- Closes the upper front of a small outdoor robot's hull against rain and salt spray.
- Datum: the floor under the middle of the drive axle; x across, y forward, z up, in mm.
- Floor pan below: front face at y = 110, top edge at z = 233.
- Side walls begin at x = ±205; their outer front face is y = 170.
- Wheel-well tabs, x = ±202 to ±205, stand on this part at z = 233, from y = 110 to 150.
- The deck's gasket lies on its top edge at z = 345.
- M6 screws pass through for deck cleats (x = ±176, z = 315), an edge band (x = ±176, z = 338.5, and on into the same cleats) and a scanner bracket (x = ±40, z = 282).
- Scanner and bracket: 1.4 kg, 62 mm ahead of the front face.
- The robot, 110 kg, is lifted by the rack on its deck; the hull then hangs on six cleats, two of them on this part.
- 5 a year.

The part has to bridge 60 mm from the pan forward to the hull's face, then rise to the deck. Two plates would need a watertight seam 410 mm long at the corner; one bent sheet has none. I take 3 mm 5052, which bends and welds well, laser-cut and bent once to a 4 mm inner radius. That gives a flange 60 mm deep and a wall 115 mm high.

The flange's upper face comes to z = 233, level with the pan's edge, so the wells' tabs stand on it without a gap and the seams can be welded. The scanner loads the wall with only 1.4 × 9.81 × 0.062 = 0.85 N·m, so it needs no rib.

All six holes are 6.6 mm and are cut in the flat; the lowest is 49 mm above the flange, well clear of the bend. The band's holes leave 3.2 mm to the top edge. Their screws also hold the cleats, so they pull on that edge when the robot is lifted: 110 × 9.81 / 2 = 540 N each, even if these two took it all. The edge yields in shear at about 2 × 3.2 × 3 mm² × 90 MPa = 1,700 N, so it is enough. Powder coat goes on after welding.

The model, in FreeCAD:

```python
"""Front wall."""

import math

import FreeCAD as App
import Part
from FreeCAD import Vector

CLEAR = {3: 3.4, 4: 4.5, 5: 5.5, 6: 6.6, 8: 9, 10: 11}
FRONT_Y = 170
WALL = 3
WALL_BEND = 4
BROW_Z = 230
DECK_FOOT = 347
GASKET_SQUEEZED = 2
WALL_TOP = DECK_FOOT - GASKET_SQUEEZED  # the deck stands on the cleats and squeezes its gasket on the walls' edge
PAN_FRONT = 110
WELL_X = 205
DECK_T = 5
DECK_Z = DECK_FOOT + DECK_T
BAND_T, BAND_H, BAND_DROP = 2, 25, 1  # the deck's run-off passes over the band
BAND_Z = DECK_Z - BAND_DROP - BAND_H / 2
CLEAT_OFFSET = 6
CLEAT_LOW_Z = 315
FRONT_CLEAT_X = 170  # where the deck's cleats stand on the hull's front
HOOD_SCREWS = (80, 282)


def bent_section(x):
    """Sheet that runs forward along the brow and up the front, with its bend."""
    outer = WALL_BEND + WALL
    cy, cz = FRONT_Y - outer, BROW_Z + outer
    c = math.sqrt(0.5)

    def p(y, z):
        return Vector(x, y, z)

    edges = [
        Part.LineSegment(p(PAN_FRONT, BROW_Z), p(cy, BROW_Z)),
        Part.Arc(p(cy, BROW_Z), p(cy + outer * c, cz - outer * c), p(FRONT_Y, cz)),
        Part.LineSegment(p(FRONT_Y, cz), p(FRONT_Y, WALL_TOP)),
        Part.LineSegment(p(FRONT_Y, WALL_TOP), p(FRONT_Y - WALL, WALL_TOP)),
        Part.LineSegment(p(FRONT_Y - WALL, WALL_TOP), p(FRONT_Y - WALL, cz)),
        Part.Arc(p(FRONT_Y - WALL, cz), p(cy + WALL_BEND * c, cz - WALL_BEND * c), p(cy, BROW_Z + WALL)),
        Part.LineSegment(p(cy, BROW_Z + WALL), p(PAN_FRONT, BROW_Z + WALL)),
        Part.LineSegment(p(PAN_FRONT, BROW_Z + WALL), p(PAN_FRONT, BROW_Z)),
    ]
    return Part.Face(Part.Wire([e.toShape() for e in edges]))


CLEAT_SCREWS = [(side * (FRONT_CLEAT_X + CLEAT_OFFSET), CLEAT_LOW_Z) for side in (1, -1)]
BAND_SCREWS = [(side * (FRONT_CLEAT_X + CLEAT_OFFSET), BAND_Z) for side in (1, -1)]


def wall_holes(places, d):
    return [Part.makeCylinder(d / 2, WALL + BAND_T + 1, Vector(x, FRONT_Y, z), Vector(0, -1, 0)) for x, z in places]


wall = bent_section(-WELL_X).extrude(Vector(2 * WELL_X, 0, 0))
holes = wall_holes(CLEAT_SCREWS + BAND_SCREWS, CLEAR[6])
holes += wall_holes([(x * HOOD_SCREWS[0] / 2, HOOD_SCREWS[1]) for x in (-1, 1)], CLEAR[6])
wall = wall.cut(holes)

result = wall
Part.show(result)
```
